The fixed half of a camera clamp at the end of a robot arm; 400 a year, indoors.

Depths are from the arm's tool face, positions from its centre. That face has a Ø20 H7 recess, four M5 threads on Ø31.5 at 45°, and a Ø5 dowel on the same circle at 180°, 3 proud.

The camera plate has a 38 mm, 45° dovetail, with a 0.8 land and 4 mm deep flanks, and slides along y. You hold its -x flank. A loose jaw takes the +x flank. It is drawn in by an M4 screw and runs on two Ø3 pins 17 to each side, all at depth 4; screw and pins are anchored in your part.

Two sprung pins, 25.5 to each side, stop the plate. Their stems are Ø4.9, their heads Ø6.9; the heads stop at depth 6.3 and the tips at 9.5, which must be 2 proud of the plate's seat.

The camera weighs 2 kg, and the last joint can twist with 15 N m.

The tips at 9.5 and the 2 mm of stop put the slot's floor at 7.5 mm, and a 12 mm thick disc then leaves 4 mm of 45° flank with a small blunt lip. I turn a Ø62 blank in 6061 with its Ø20 pilot, mill the rest and anodise it, since plates slide on it.

The disc is cut off flat at x = 17.8 for the jaw. The lock thread goes 15 mm into this face, and the guide pins are pressed 6 mm deep. At depth 4 they pass clear of the screws that hold the clamp.

Those four M5 screws are countersunk under the floor, so the plate slides over them. Their heads are wider than the way past the lip, so I mill Ø12 scallops through it.

The stop pins drop in from behind, into Ø7 pockets that leave a 1.2 mm floor with a Ø5 hole. The tool face closes the pockets. A clearance hole 3.5 mm deep takes the dowel.

The model, in build123d:

```python
"""Clamp body."""

import math
from types import SimpleNamespace as Sizes
from build123d import *

PITCH = {2: 0.4, 2.5: 0.45, 3: 0.5, 4: 0.7, 5: 0.8, 6: 1, 6.35: 1.27, 8: 1, 10: 1.5, 16: 1.5}  # M8 and M16 fine; 6.35 is 1/4-20
CLEARANCE = {2: 2.4, 2.5: 2.9, 3: 3.4, 4: 4.5, 5: 5.5, 6: 6.6}
SUNK_HEAD = 2.24  # ISO 10642 head, in diameters
SINK = 0.2  # a countersunk head lies so far under the face
SLIDE = 0.04
PRESS = 0.02
LEAD_IN = 0.5
TOOL_PCD, TOOL_PILOT_D, TOOL_DOWEL_D, TOOL_ANGLES = 31.5, 20, 5, (45, 135, 225, 315)  # holes and recess of ISO 9409-1-31.5-4-M5
CLAMP_D, CLAMP_T, SLOT_FLOOR = 62, 12, 7.5  # z runs down from the tool face; the jaw lies toward +x
DOVETAIL_W = 38
DOVETAIL_LAND = 0.8
JAW_GAP = 1
LOCK_DEPTH = 15
GUIDE_SPAN = 34
LOCK_LEVEL = 4
HEAD_WAY_D = 12
NOTCH_D, NOTCH_DEPTH = 3, 1.5  # in the clamp's rim, on the dowel's side
PIN_Y = 25.5  # a safety pin stands beyond each end of the plate
PIN_D = 5
PIN_HEAD_D = 7
PIN_SEAT = 6.3


def polar(r, angle, z=0):
    return Vector(r * math.cos(math.radians(angle)), r * math.sin(math.radians(angle)), z)


def corners(profile):
    """A turned profile as (r, z, arc). Its points are (r, z), (r, z, chamfer) or (r, z, 0, radius of the arc that leads there)."""
    out = []
    for before, point, after in zip(profile[-1:] + profile[:-1], profile, profile[1:] + profile[:1]):
        r, z, size, arc = (*point, 0, 0)[:4]
        if not size:
            out.append((r, z, arc))
            continue
        for other in (before, after):
            length = math.dist(other[:2], (r, z))
            out.append((r + (other[0] - r) * size / length, z + (other[1] - z) * size / length, 0))
    return out


def half_section(profile):
    """The sketch of a profile in the XZ plane, to revolve about Z."""
    points = corners(profile)
    with BuildSketch(Plane.XZ) as sketch:
        with BuildLine():
            for (r0, z0, _), (r, z, arc) in zip(points[-1:] + points[:-1], points):
                RadiusArc((r0, z0), (r, z), arc) if arc else Line((r0, z0), (r, z))
        make_face()
    return sketch.sketch


def revolved(profile, plane=Plane.XY):
    """A turned shape about a plane's normal, to add or to cut."""
    return plane.location * Solid.revolve(half_section(profile).face(), 360, Axis.Z)


def hole(kind, at, along, d, depth, through=False, sink=0):
    """One hole. kind: "drill", "tap" or "ream"; depth: of the full size; sink: a countersink's diameter."""
    core = {"drill": d, "tap": d - PITCH.get(d, 0), "ream": d - 0.2}[kind]
    spare = {"drill": 0, "tap": 1.5 * PITCH.get(d, 0) + 0.2, "ream": 0.6}[kind]
    return Sizes(kind=kind, at=Vector(at), along=Vector(along), d=d, depth=depth, through=through, sink=sink,
                 core=round(core * 20 + 0.01) / 20, drilled=depth + (0 if through else spare))


def hole_ring(kind, pcd, angles, z, way, d, depth, **more):
    """Holes along the axis, from the face at z."""
    return [hole(kind, polar(pcd / 2, a, z), (0, 0, way), d, depth, **more) for a in angles]


def drills(holes):
    """What the holes take away; a blind one ends in the drill's point."""
    tools = []
    for h in holes:
        mouth = [(h.sink / 2, -0.5), (h.sink / 2, 0), (h.d / 2, (h.sink - h.d) / 2)] if h.sink else [(h.d / 2, -0.5)]
        if h.through:
            end = [(h.d / 2, h.depth + 0.3), (0, h.depth + 0.3)]
        else:
            step = [(h.core / 2, h.depth), (h.core / 2, h.drilled)] if h.drilled > h.depth else []
            end = [(h.d / 2, h.depth), *step, (0, h.drilled + 0.3 * h.core)]
        tools.append(revolved([(0, -0.5), *mouth, *end], Plane(h.at, z_dir=h.along)))
    return tools


def countersink(m):
    return round(SUNK_HEAD * m + 2 * SINK, 2)


FLANK = DOVETAIL_W / 2 + DOVETAIL_LAND  # where a jaw's flank meets the slot's floor
LIP = FLANK - (CLAMP_T - SLOT_FLOOR - 0.5)  # its tip
JAW_FACE = FLANK - 1
BODY_END = JAW_FACE - JAW_GAP


def clamp_body_profile():
    pilot = (TOOL_PILOT_D - SLIDE) / 2
    return [(0, -3), (pilot, -3, LEAD_IN), (pilot, 0), (CLAMP_D / 2, 0, LEAD_IN), (CLAMP_D / 2, CLAMP_T, LEAD_IN), (0, CLAMP_T)]


def clamp_body_holes():
    return [*hole_ring("drill", TOOL_PCD, TOOL_ANGLES, SLOT_FLOOR, -1, CLEARANCE[5], SLOT_FLOOR, through=True, sink=countersink(5)),
            *hole_ring("drill", TOOL_PCD, [180], 0, 1, TOOL_DOWEL_D + 0.1, 3.5),
            *hole_ring("drill", 2 * PIN_Y, (90, 270), SLOT_FLOOR, -1, PIN_D, SLOT_FLOOR - PIN_SEAT, through=True),
            hole("tap", (BODY_END, 0, LOCK_LEVEL), (-1, 0, 0), 4, LOCK_DEPTH),
            *[hole("ream", (BODY_END, side * GUIDE_SPAN / 2, LOCK_LEVEL), (-1, 0, 0), 3 - PRESS, 6) for side in (1, -1)]]


with BuildPart() as body:
    revolve(half_section(clamp_body_profile()), Axis.Z)
    split(bisect_by=Plane.YZ.offset(BODY_END), keep=Keep.BOTTOM)
    with BuildSketch(Plane.XZ):
        Polygon((-LIP, CLAMP_T + 1), (-LIP, CLAMP_T - 0.5), (-FLANK, SLOT_FLOOR), (FLANK, SLOT_FLOOR), (FLANK, CLAMP_T + 1), align=None)
    extrude(amount=CLAMP_D, both=True, mode=Mode.SUBTRACT)
    with BuildSketch(Plane.XY.offset(SLOT_FLOOR)):
        with PolarLocations(TOOL_PCD / 2, len(TOOL_ANGLES), TOOL_ANGLES[0]):
            Circle(HEAD_WAY_D / 2)  # the screws' heads pass the lip
    extrude(amount=CLAMP_T, mode=Mode.SUBTRACT)
    with BuildSketch():
        with Locations((0, PIN_Y), (0, -PIN_Y)):
            Circle(PIN_HEAD_D / 2)  # for the safety pins; the tool face closes them
    extrude(amount=PIN_SEAT, mode=Mode.SUBTRACT)
    with BuildSketch():
        with Locations((-CLAMP_D / 2, 0)):
            Circle(NOTCH_D / 2)
    extrude(amount=NOTCH_DEPTH, mode=Mode.SUBTRACT)
    add(drills(clamp_body_holes()), mode=Mode.SUBTRACT)

result = body.part
```
